The rotor shaft of a 750 W servo motor is to be designed for 50,000 a year, 7.16 N m peak, 245 N across it 17.5 mm ahead of the mounting face and 98 N along it. Counting rearward from that face, the customer's 19 mm hub sits from -35 to -5.5 on an h6 fit, with a 6 x 6 x 25 key in a P9 way and an M6 thread 20 deep in the end; a 20 mm seal lip runs between -4 and 0, a 20 x 14 bearing, fitted from the front, starts at 0.5, a laminated core bored 22 lies from 25.5 to 80.5, and a 15 x 11 bearing starts at 89. Behind that the shaft passes a 12.8 mm hole that ends at 104.5, then carries an encoder hub with an 8 H6 bore from 109 to 118.3, drawn on by an M4 screw. The shaft's seat for this hub is allowed 0.01 mm of run-out; the encoder runs on its own bearings on the hub, and its spring mount follows the hub's run-out.

C45 is strong enough by far. At the keyway a 15.5 mm circle with a 6 mm thread in it is left, and 7.16 N m gives 10 MPa there before notch effects. What matters is that all seats run true, so the shaft is turned from both ends and every seat, the encoder's stub included, is ground between the same centres. These centres are cut in the mouths of the M6 and M4 threads.

The seal track is 19.9 mm, so the 20 mm bearing passes over it without scratching it, and it should be induction hardened against the lip. The bearing seats are 0.01 mm over size for a press fit. A 26 mm collar between 14.5 and 25.5 stops the front bearing on one side and the core on the other. The core's seat is 22.04 mm, to grip the sheets.

Behind the rear bearing the shaft drops to 12 mm, then to a 7.99 mm stub. In the hub's H6 bore the stub has up to 0.02 mm of play, so the hub can run out by that much more than the stub, and the spring mount has to follow it. The keyway is milled 5.965 mm wide, near P9's low limit, so that any h9 key is tight. The 19 mm end, both bearing seats, the core's seat and the stub are relieved for the wheel where they meet a shoulder. A sharp corner between the core's seat and the collar at 25.5 can't be turned or ground, and without a relief the 0.4 mm radius left by the tool would hold the first sheet up to 0.4 mm off the collar. A relief 0.2 mm deep, as at the bearings, would still leave it 0.05 mm off, so this one is 0.4 mm deep. It is 1.5 mm wide and runs out over 1 mm more, which leaves the seat 52.5 of the core's 55 mm to grip.

The model, in CadQuery:

```python
"""Shaft."""

import math
import cadquery as cq

SHIELD_Z = 99.5
SHIELD_T = 5
NOSE_R = 0.4  # turned inside corners
PITCH = {2: 0.4, 2.5: 0.45, 3: 0.5, 4: 0.7, 6: 1}
FRONT_BEARING = (20, 47, 14)  # 6204
REAR_BEARING = (15, 35, 11)  # 6202
FRONT_BEARING_Z = 0.5
REAR_BEARING_Z = 89
COLLAR_Z = FRONT_BEARING_Z + FRONT_BEARING[2]
WAVE_Z = REAR_BEARING_Z + REAR_BEARING[2]
SHAFT_D = 19
TIP_Z = -35
SHOULDER_Z = TIP_Z + 29.5  # the user's hub stops here
SEAL_TRACK_D = 19.9  # the front bearing passes over it without touching
KEY_W, KEY_LENGTH, KEYWAY_DEPTH = 6, 25, 3.5
KEYWAY_W = KEY_W - 0.035
TIP_THREAD, TIP_DRILLED = 20, 24
BEARING_GRIP = 0.01  # seats near m5, for bearings of C3 clearance
COLLAR_D, CORE_SEAT_D, CORE_GRIP, NECK_D = 26, 22, 0.04, 12
STUB_D, STUB_Z, STUB_THREAD, STUB_DRILLED = 8, 108.5, 11, 14
STACK_Z = 25.5
STACK = 55
STACK_END_Z = STACK_Z + STACK
MOUNT_BOSS_H = 3
SPRING_Z = SHIELD_Z + SHIELD_T + MOUNT_BOSS_H
SPRING_T = 0.3
ENCODER_Z = SPRING_Z + SPRING_T
HUB_WEB = 10.5
STUB_END_Z = ENCODER_Z + HUB_WEB


def relieved(r, z, depth=0.2):
    """The grinding relief where a seat of radius r runs back to a shoulder at z."""
    return [(r, z - 2.5), (r - depth, z - 1.5), (r - depth, z, NOSE_R)]


def relieved_behind(r, z, depth=0.2):
    return [(r - depth, z, NOSE_R), (r - depth, z + 1.5), (r, z + 2.5)]


def lead_in(r, z, way):
    """A 15 degree chamfer for a pressed or sealed part, at the end z of a seat that runs on toward way."""
    return [(r - 0.3, z), (r, z + way * 1.1)][::way]


FRONT_SEAT_R = (FRONT_BEARING[0] + BEARING_GRIP) / 2
REAR_SEAT_R = (REAR_BEARING[0] + BEARING_GRIP) / 2
CORE_SEAT_R = (CORE_SEAT_D + CORE_GRIP) / 2
STUB_R = (STUB_D - 0.01) / 2  # g5 in the hub's H6
TRACK_END_Z = FRONT_BEARING_Z - 0.5
SHOULDER_RELIEF = relieved(SHAFT_D / 2, SHOULDER_Z, NOSE_R)
SEAL_LEAD_IN = [(SEAL_TRACK_D / 2 - 0.1, SHOULDER_Z), (SEAL_TRACK_D / 2, SHOULDER_Z + 0.3)]
SHAFT_FRONT = [(SHAFT_D / 2 - 0.5, TIP_Z), (SHAFT_D / 2, TIP_Z + 0.5), *SHOULDER_RELIEF, *SEAL_LEAD_IN, (SEAL_TRACK_D / 2, TRACK_END_Z), (FRONT_SEAT_R, FRONT_BEARING_Z),
               *relieved(FRONT_SEAT_R, COLLAR_Z), (COLLAR_D / 2 - 0.3, COLLAR_Z), (COLLAR_D / 2, COLLAR_Z + 0.3)]
SHAFT_REAR = [(COLLAR_D / 2, STACK_Z - 0.3), (COLLAR_D / 2 - 0.3, STACK_Z), *relieved_behind(CORE_SEAT_R, STACK_Z, NOSE_R),  # so deep that the first sheet lies flat on the collar
              *lead_in(CORE_SEAT_R, STACK_END_Z + 1.5, -1), (10, STACK_END_Z + 1.5, NOSE_R), (10, REAR_BEARING_Z - 0.3), (9.7, REAR_BEARING_Z),
              *relieved_behind(REAR_SEAT_R, REAR_BEARING_Z), *lead_in(REAR_SEAT_R, WAVE_Z + 0.5, -1), (NECK_D / 2, WAVE_Z + 0.5, NOSE_R),
              (NECK_D / 2, STUB_Z - 0.3), (NECK_D / 2 - 0.3, STUB_Z), *relieved_behind(STUB_R, STUB_Z), (STUB_R, STUB_END_Z - 0.5), (STUB_R - 0.5, STUB_END_Z)]


def turned(points):
    """Half a section through the axis, revolved: (x, z) or, at a square corner, (x, z, corner radius)."""
    section = cq.Workplane("XZ").moveTo(*points[0][:2])
    for before, (x, z, *radius), after in zip(points, points[1:], points[2:] + points[:1]):
        if radius:
            corner = cq.Vector(x, z)
            start, end = [corner + (cq.Vector(*p[:2]) - corner).normalized() * radius[0] for p in (before, after)]
            section = section.lineTo(start.x, start.y).tangentArcPoint((end.x, end.y), relative=False)
        else:
            section = section.lineTo(x, z)
    return section.close().revolve(360, (0, 0), (0, 1))


def tapped(d, thread, drilled, z=0, way=1):
    """A blind tapped hole on the axis, with the drill's point."""
    r = (d - PITCH[d]) / 2
    return turned([(a, z + way * b) for a, b in [(0, 0), (d / 2, 0), (d / 2, thread), (r, thread), (r, drilled), (0, drilled + 0.6 * r)]])


def centre_r(d):
    """The mouth of the 60 degree centre in a tapped end."""
    return d / 2 + 0.35


part = turned([(0, TIP_Z), *SHAFT_FRONT, *SHAFT_REAR, (0, STUB_END_Z)])
for d, thread, drilled, z, way in ((6, TIP_THREAD, TIP_DRILLED, TIP_Z, 1), (4, STUB_THREAD, STUB_DRILLED, STUB_END_Z, -1)):
    part = part.cut(tapped(d, thread, drilled, z, way))
    part = part.cut(turned([(0, z), (centre_r(d), z), (0, z + way * centre_r(d) * math.sqrt(3))]))

keyway = (
    cq.Workplane("XZ", origin=(0, SHAFT_D / 2 - KEYWAY_DEPTH, TIP_Z))
    .slot2D(2 * KEY_LENGTH, KEYWAY_W, 90)
    .extrude(-KEY_W)
)

result = part.cut(keyway)
```
